- Joins a pipette's swivelling lower part to its handle. It is undone by hand for cleaning.
- Datum: the handle's flange face; depths run downward.
- Handle: a threaded spigot, M18 x 1, ends at 8.3 mm.
- Under the spigot lies the lower part's flange, 16.6 mm across, down to 9.8 mm. Then come a 12 x 2 mm O-ring, to be squeezed to 1.6 mm, and a slip washer, 16.5 mm outside and 0.5 mm thick.
- A neck, 12 mm across, passes out below and must turn freely.
- Round the nut slides a tapered collar, about 22.8 mm inside at the datum and 20.7 mm at a depth of 13.3 mm.
- The squeeze must not depend on how hard the user tightens.
- Pull: 57 N at worst.
- Steam at 121 °C, 70% ethanol; 5,000 a year.

A repeatable squeeze calls for a hard stop, so the nut's top face seats on the handle's flange. Its lip then starts at 9.8 + 1.6 + 0.5 = 11.9 mm, and the O-ring always gets its 20%, however hard the user turns.

The lip is 1.4 mm thick, with a 12.4 mm hole for the neck. The O-ring pushes on it 1.45 mm inside the 16.9 mm chamber wall, so 57 N bends it there with 57 × 1.45 / (π × 16.9 × 1.4² / 6) = 5 MPa.

Glass-filled PP is stiff enough for the M18 thread and stands steam. The thread is moulded on a core that unscrews, which saves cutting it.

Outside, the nut tapers from 22.4 to 20.2 mm, to stay inside the collar. Eight shallow flutes give the fingers a grip without adding to the diameter.

CAD program (build123d, mm):

```python
"""Coupling nut."""

from math import degrees
from build123d import *

SPIGOT_D = 18
SPIGOT_L = 8.5
COUPLING_L = 13.3
COUPLING_R = 11.2
COUPLING_FOOT_R = 10.1
COUPLING_LIP = 1.4
FLUTES = 8
NECK_D = 12
NECK_RING_D = 16.6


def revolved(*points):
    """A solid about Z from its half section (radius, height)."""
    with BuildPart() as part:
        with BuildSketch(Plane.XZ):
            Polygon(*points, align=None)
        revolve(axis=Axis.Z)
    return part.part


lip, room = COUPLING_LIP - COUPLING_L, NECK_RING_D / 2 + 0.15
slant = degrees((COUPLING_R - COUPLING_FOOT_R) / COUPLING_L)
with BuildPart() as part:
    add(revolved((SPIGOT_D / 2, 0), (COUPLING_R - 0.3, 0), (COUPLING_R, -0.3), (COUPLING_FOOT_R, -COUPLING_L), (NECK_D / 2 + 0.2, -COUPLING_L),
                 (NECK_D / 2 + 0.2, lip), (room, lip), (room, -SPIGOT_L), (SPIGOT_D / 2, -SPIGOT_L)))
    for k in range(FLUTES):
        with BuildSketch(Plane(Rot(0, 0, 5 + k * 360 / FLUTES) * Pos(0, 0.4 - COUPLING_R, 0) * Rot(90 + slant, 0, 0))) as flute:
            Polygon((-1, -2.7), (-2.4, -COUPLING_L - 1), (2.4, -COUPLING_L - 1), (1, -2.7), align=None)
            fillet(flute.vertices().group_by(Axis.Y)[-1], 0.6)
        extrude(amount=1, taper=-35, mode=Mode.SUBTRACT)

result = part.part
```
